A pool cleaner charges through the floor of its sealed battery housing. One part should hold the receiving coil and two magnets against the inside of that floor. The datum is the coil's centre on the floor's inner face; depth counts into the housing.

- Coil: 50 mm across, 4.05 mm thick, 36 g, ferrite side inward. Two thin leads leave near (−22, −12) toward a circuit board whose edge is at x = −55.
- Magnets: 10 mm across, 4 mm thick, at (±34.5, 0), in sleeves on the floor 13.4 mm across and 3.5 mm deep.
- Four bosses on the floor at (±25, ±24), 6.4 mm across at their ends at depth 8.9, with 2.3 mm pilot holes for 2.9 mm screws.
- It lies in a 35 W charging field.
- Nothing may shift if a parcel is dropped.
- 60,000 a year.

Metal this close to the coil would heat in the charging field, so the carrier is moulded in ABS. It stays dry and carries little load.

A 2 mm plate lies at depth 5.1 mm. That leaves 1.05 mm over the coil and 1.1 mm over the magnets for 2 mm of soft foam, which presses both to the floor, where the charging head needs them. A plate close behind them, at 4.1 mm, would leave gaps too fine to hold: with 0.1 mm either way on boss, post and coil, the stack varies by 0.3 mm either way, so one coil would be pinched and the next loose by 0.35 mm, and could knock in a drop. The foam takes up this spread: over the coil it has 0.75 to 1.35 mm, and so is always squeezed, by 32 to 63 %. It is stuck to the plate, as a 50 mm disc inside the rim and a 14 mm disc on each end of the bar. A round rim inside radius 25.2 mm centres the coil. It is notched where the leads leave, and the plate runs on to x = −39 so that they lie between it and the floor.

A 14 mm wide bar, 83 mm long, closes both magnet sleeves. The magnets then need no glue.

At the corners, four hollow posts slip over the floor's bosses. These locate the carrier sideways, and each post's 2.5 mm end wall rests on its boss under a screw head. The plate's depth therefore comes from the mouldings and not from how hard the screws are driven.

CAD program (build123d, mm):

```python
"""Carrier. The coil's centre is at x = 52, y = 0 and the floor's inner face at z = -8.1; depth into the housing counts toward -Z."""

import math
from build123d import *

WALL = 2.5
DRAFT = 1.0
ST29 = (2.3, 3.3, 6.4)
COIL_AT = (52, 0)
MAGNET_PITCH = 69
TUB_FLOOR = -5.6
BOARD_Z = -17
BOARD = [(-99, -34), (-3, -34), (-3, 30), (-87, 30), (-99, 17)]
CARRIER_SCREWS = [(COIL_AT[0] + x, y) for x in (-25, 25) for y in (-24, 24)]
COIL_D = 48
PLAN = Plane.XY
CUT = Mode.SUBTRACT


def slope(degrees):
    return math.tan(math.radians(degrees))


def box(x0, x1, y0, y1, r=0):
    return [(x0, y0, r), (x1, y0, r), (x1, y1, r), (x0, y1, r)]


def oblong(at, w, h, r=0):
    return box(at[0] - w / 2, at[0] + w / 2, at[1] - h / 2, at[1] + h / 2, r)


def outline(corners, inset=0, z=0):
    """A closed wire through corners (x, y) or (x, y, radius), moved inward by inset."""
    points = [Vector(c[0], c[1], z) for c in corners]
    hand = math.copysign(1, sum(a.cross(b).Z for a, b in zip(points, points[1:] + points[:1])))
    bends = []
    for k, (corner, p) in enumerate(zip(corners, points)):
        a, b = (p - points[k - 1]).normalized(), (points[(k + 1) % len(points)] - p).normalized()
        turn = math.atan2(a.cross(b).Z, a.dot(b))
        p += Vector(-a.Y - b.Y, a.X + b.X) * (hand * inset / (1 + a.dot(b)))
        if len(corner) > 2 and corner[2]:
            r = max(corner[2] - inset * hand * math.copysign(1, turn), 0.3)
            reach = r * math.tan(abs(turn) / 2)
            bends.append((p - a * reach, p + (b - a).normalized() * r * (1 / math.cos(turn / 2) - 1), p + b * reach))
        else:
            bends.append((p,))
    edges = []
    for bend, following in zip(bends, bends[1:] + bends[:1]):
        edges += [Edge.make_three_point_arc(*bend)] if len(bend) == 3 else []
        edges.append(Edge.make_line(bend[-1], following[0]))
    return Wire(edges)


def prism(corners, z0, z1, draft=DRAFT, inset=0, on=PLAN):
    """The outline at z0, drawn to z1 and narrowing by the draft (a negative draft widens it)."""
    if not draft:
        return on * Solid.extrude(Face(outline(corners, inset, z0)), (0, 0, z1 - z0))
    return on * Solid.make_loft([outline(corners, inset, z0), outline(corners, inset + abs(z1 - z0) * slope(draft), z1)], ruled=True)


def cone(at, d, z0, z1, draft=DRAFT, on=PLAN):
    """A round post of diameter d at z0, narrowing toward z1."""
    base, h = Plane((at[0], at[1], z0), (1, 0, 0), (0, 0, z1 - z0)), abs(z1 - z0)
    return on * (Solid.make_cone(d / 2, d / 2 - h * slope(draft), h, base) if draft else Solid.make_cylinder(d / 2, h, base))


def turned(profile, at=(0, 0), on=PLAN, arc=360):
    """The half section (radius, z) revolved about an axis through at."""
    return on * (Pos(at[0], at[1]) * Solid.revolve(Face(Plane.XZ * outline(profile)), arc, Axis.Z))


def pad(corners, z0, z1, draft=DRAFT, inset=0, on=PLAN):
    add(prism(corners, z0, z1, draft, inset, on))


def pocket(corners, z0, z1, draft=DRAFT, inset=0, on=PLAN):
    add(prism(corners, z0, z1, draft, inset, on), mode=CUT)


def bosses(places, d, top, foot, on=PLAN, draft=DRAFT):
    """Bosses of diameter d at their free end."""
    add([cone(p, d, top, foot, -draft, on) for p in places])


def holes(places, d, z0, z1, on=PLAN, draft=0):
    add([cone(p, d, z0, z1, draft, on) for p in places], mode=CUT)


def wells(places, screw, d, top, foot, back, on=PLAN):
    """Hollow posts from foot to top, open at back, with a screw's hole through the end wall."""
    way = math.copysign(1, top - foot)
    bosses(places, d + 2 * 2.2, top, foot, on)
    holes(places, d, top - way * WALL, back, on, -DRAFT)
    holes(places, screw[1], top + way * 0.1, top - way * (WALL + 0.1), on)


CARRIER_Z = TUB_FLOOR - WALL - 5.1  # leaves 1.05 over the coil and 1.1 over the magnets, for 2 mm of soft foam

x, y = COIL_AT
with BuildPart() as carrier:
    add(cone(COIL_AT, COIL_D + 8, CARRIER_Z, CARRIER_Z - 2))
    pad(oblong(COIL_AT, MAGNET_PITCH + 14, 14, 6.5), CARRIER_Z, CARRIER_Z - 2)
    pad(box(BOARD[1][0] + 16, x - 14, -28, 28, 3), CARRIER_Z, CARRIER_Z - 2)
    add([prism([(x + (u - x) * 0.5, v * 0.85), (x + (u - x) * 0.85, v * 0.5), (u + (u - x) * 0.1, v * 0.9), (u - (u - x) * 0.1, v * 1.1)], CARRIER_Z, CARRIER_Z - 2, 0) for u, v in CARRIER_SCREWS])
    add(turned([(COIL_D / 2 + 1.2, CARRIER_Z - 1), (COIL_D / 2 + 1.3, CARRIER_Z + 3.6), (COIL_D / 2 + 2.8, CARRIER_Z + 3.6), (COIL_D / 2 + 2.9, CARRIER_Z - 1)], COIL_AT))  # reaches past the foam round the ferrite
    pocket(oblong((x - 22, -12), 12, 6), CARRIER_Z, CARRIER_Z + 4, -DRAFT)
    wells(CARRIER_SCREWS, ST29, ST29[2] + 0.6, BOARD_Z - WALL, CARRIER_Z, CARRIER_Z + 1)

result = carrier.part
```
